A sprue picker turns on its pedestal for mould changes and is then clamped by a hand lever from inside the pedestal. The lever's stud passes up through a large hole in an aluminium wall. This part spreads the lever's force over that wall.

- Stud: M16, on the hole's axis.
- Lever hub: its flat face is 23 mm across.
- Wall: a milled flat seat 50 mm across, with a 32 mm hole in its middle.
- Clamping force: 4.9 kN, from 150 N on a 104 mm handle.
- The lever turns against this part each time it is tightened.
- Indoors, with oil mist.
- 400 a year.

The 23 mm hub would drop into the 32 mm hole, so the part has to bridge from one to the other without dishing.

An outside of 48 mm leaves 1 mm all round in the seat. It bears on about 930 mm² of aluminium, so 4,900 / 930 = 5 MPa. The 17 mm bore clears the stud.

Thickness follows from dishing. The force moves outward by about 10 mm between hub and seat, a ring moment of 4,900 × 9.75 / 2π = 7,600 N mm. At 6 mm thick the bore's edge sees 7,600 × 6 / (8.5 × 6² × 1.04) = 143 MPa, which free-cutting steel carries easily.

It is turned and parted from bar, with 0.5 mm chamfers on all edges, and blackened.

The part in build123d (millimetres):

```python
"""Lock washer."""

from dataclasses import dataclass
from build123d import *

LEAD = 0.5  # lead-in chamfer on bores and shaft ends
LOCK_WASHER_D = 48
LOCK_WASHER_T = 6


def mouth(at, way, x=None):
    """A place whose z points along way."""
    return (Plane(at, z_dir=way) if x is None else Plane(at, x_dir=x, z_dir=way)).location


def spin(points, mode=Mode.ADD):
    """Revolves an outline (r, z) about z."""
    with BuildSketch(Plane.XZ) as section:
        Polygon(*points, align=None)
    revolve(section.sketch, Axis.Z, mode=mode)


def cutter(holes):
    with BuildPart() as part:
        spin(holes.outline)
    return part.part


def drill(*sets):
    for holes in sets:
        tool = cutter(holes)
        with Locations([mouth(spot, holes.way) for spot in holes.spots]):
            add(tool, mode=Mode.SUBTRACT)


@dataclass(frozen=True)
class Turning:
    """A turned piece along z: steps, bores and grooves as (diameter, from, to), its edges broken by lead."""

    steps: list
    bores: list = ()
    grooves: list = ()
    lead: float = LEAD

    def side(self, steps, out):
        points = []
        for k, (d, z0, z1) in enumerate(steps):
            for z, other, way in ((z0, k - 1, 1), (z1, k + 1, -1)):
                proud = not 0 <= other < len(steps) or out * (d - steps[other][0]) > 2 * self.lead
                points += [(d / 2 - out * self.lead, z), (d / 2, z + way * self.lead)][::way] if proud and self.lead else [(d / 2, z)]
        return points

    @property
    def outside(self):
        return self.side(self.steps, 1)

    @property
    def inside(self):
        return self.side(self.bores, -1) or [(0, self.steps[0][1]), (0, self.steps[-1][2])]


def turned(turning):
    spin(turning.outside + turning.inside[::-1])
    for root, z0, z1 in turning.grooves:
        rim = max(step[0] for step in turning.steps)
        spin([(root / 2, z0), (rim, z0), (rim, z1), (root / 2, z1)], Mode.SUBTRACT)


def ring(bore, outside, length, lead=0.3):
    return Turning([(outside, 0, length)], [(bore, 0, length)], lead=lead)


def make_turned(turning, *holes):
    with BuildPart() as part:
        turned(turning)
        drill(*holes)
    return part.part


LOCK_WASHER = ring(17, LOCK_WASHER_D, LOCK_WASHER_T, LEAD)

result = make_turned(LOCK_WASHER)
```
